A drone's motor sits on a block at the tip of its arm. Your piece closes that block from below and squeezes the arm tube against the upper half.

Measure from the motor's vertical axis at the level of the tube's axis. The tube is 16 mm outside and 14 mm inside, and stops 6 mm outboard. A 5 mm vertical hole crosses it at the datum, and a 6.5 mm one 9.5 mm inboard, for a motor screw and its key. The upper half is 34 mm square and has M3 threads at 11.5 mm inboard and 7.5 mm outboard, 12 mm to either side. They start 0.8 mm above the datum. M3 x 20 screws with 7 mm washers come from below, pull 200 N each and need at least 4.5 mm of thread.

The motor's own screws, with heads 5.7 mm across, must pass upward through your piece at 9.5 mm along the arm and 12.5 mm across it, both ways. A 10 mm wire bundle enters at the outer end.

Thrust of 22.6 N tries to lift the upper half. Expect 60 °C at times. Quantity: 480 a year.

This piece is a clamp half that must also let tools through. Four 6.2 mm holes pass the motor screws with their 5.7 mm heads, so the motor comes off while the tube stays clamped. The two screws in line with the tube cross the wires' way, and a 10 mm bundle leaves only 4 mm of the 14 mm bore. Draw the wires out at the outer end before these two go in or out, and feed them back afterwards, or a head or key will cut their insulation.

The underside lies 13 mm below the tube's axis. With a 0.5 mm washer, a 20 mm screw then reaches 6.5 mm above the axis and has 5.7 mm of thread. At 200 N a washer presses the ABS with 200 / 29 mm² = 7 MPa, low enough for a lasting load. The part is printed with this face on the bed, with dense infill behind the washers.

The top stops 0.8 mm below the axis, so the screws squeeze the tube and not the other half. The seat is fully round, to support the tube's drilled end. A 4.8 mm peg enters the cross hole and keeps the tube from turning or pulling out. At the outer end a lip with a 13.2 mm way holds the wires off the tube's cut edge.

The part in FreeCAD (millimetres):

```python
"""Motor cap. The lower half. The motor's four screws pass right through it, so a motor goes on and off with the block closed."""

import FreeCAD as App
import Part
from FreeCAD import Vector

TUBE_D = 16
CLAMP_GAP = 1.6
RELIEF_DEPTH = 0.3  # the peg is rooted twice this deep under the seat
PEG_D, PEG_TIP, PEG_CHAMFER = 4.8, 6, 0.4  # a peg in each half clocks the tube and keeps it in; its tip is so far from the tube's axis
LEAD_WAY_D, LIP = 13.2, 4  # a lip keeps the buyer's motor leads off the tube's cut end
LEAD_IN = 0.5
BED_CHAMFER = 0.4
PRINTED_HOLE_D, PRINTED_MOUTH_D = 3.4, 4.2  # M3 clearance and its lead-in
BLOCK_LENGTH, BLOCK_WIDTH, BLOCK_HEIGHT, BLOCK_ROUND = 34, 34, 26, 8
BLOCK_SCREW_ROWS, BLOCK_SCREW_SPAN = (11.5, -7.5), 24  # inward of the motor's axis, and across the tube
MOTOR_CROSS = (19, 25)  # standard M3 cross of 41 mm outrunners: along and across the arm
ACCESS_D = 6.2  # lets a motor screw through from below, head and all
BLOCK_SCREWS = [(x, side * BLOCK_SCREW_SPAN / 2) for x in BLOCK_SCREW_ROWS for side in (-1, 1)]
MOTOR_HOLES = [*((side * MOTOR_CROSS[0] / 2, 0) for side in (-1, 1)), *((0, side * MOTOR_CROSS[1] / 2) for side in (-1, 1))]


def seat_peg():
    """It stands on the crown of a seat that lies under the tube's axis."""
    root = TUBE_D / 2 + 2 * RELIEF_DEPTH
    peg = Part.makeCylinder(PEG_D / 2, root - PEG_TIP, Vector(0, 0, -root))
    tip = [e for e in peg.Edges if e.CenterOfMass.z > -PEG_TIP - 0.01]
    return peg.makeChamfer(PEG_CHAMFER, tip)


def half_clamp(length, width, height, corner, peg_at):
    """Half a clamp for an arm's end, under the tube's axis X. The tube comes from +x and ends short of the lip.
    The seat is fully round, so that the tube's cut and drilled end can't be squeezed oval."""
    mouth, r = length / 2, TUBE_D / 2
    peg = seat_peg()
    clamp = Part.makeBox(length, width, height - CLAMP_GAP / 2, Vector(-length / 2, -width / 2, -height))
    clamp = clamp.makeFillet(corner, [e for e in clamp.Edges if e.BoundBox.ZLength > 1])
    clamp = clamp.makeChamfer(BED_CHAMFER, [e for e in clamp.Edges if e.CenterOfMass.z < -height + 0.01])
    points = [(-mouth, 0), (mouth, 0), (mouth, r + LEAD_IN), (mouth - LEAD_IN, r), (LIP - mouth, r), (LIP - mouth, LEAD_WAY_D / 2),
              (LEAD_IN - mouth, LEAD_WAY_D / 2), (-mouth, LEAD_WAY_D / 2 + LEAD_IN)]
    profile = Part.Face(Part.makePolygon([Vector(x, y, 0) for x, y in points + points[:1]]))
    clamp = clamp.cut(profile.revolve(Vector(0, 0, 0), Vector(1, 0, 0), 360))
    return clamp.fuse(peg.translated(Vector(peg_at, 0, 0))).removeSplitter()


def block_half():
    """Half a motor block, with its peg on the motor's axis."""
    return half_clamp(BLOCK_LENGTH, BLOCK_WIDTH, BLOCK_HEIGHT / 2, BLOCK_ROUND, 0)


cap = block_half()
for x, y in BLOCK_SCREWS:
    hole = Part.makeCylinder(PRINTED_HOLE_D / 2, BLOCK_HEIGHT, Vector(x, y, -BLOCK_HEIGHT))
    sink = Part.makeCone(PRINTED_MOUTH_D / 2, 0, PRINTED_MOUTH_D / 2, Vector(x, y, -CLAMP_GAP / 2), Vector(0, 0, -1))
    cap = cap.cut(hole).cut(sink)
for x, y in MOTOR_HOLES:
    cap = cap.cut(Part.makeCylinder(ACCESS_D / 2, BLOCK_HEIGHT, Vector(x, y, -BLOCK_HEIGHT)))

result = cap
Part.show(result)
```
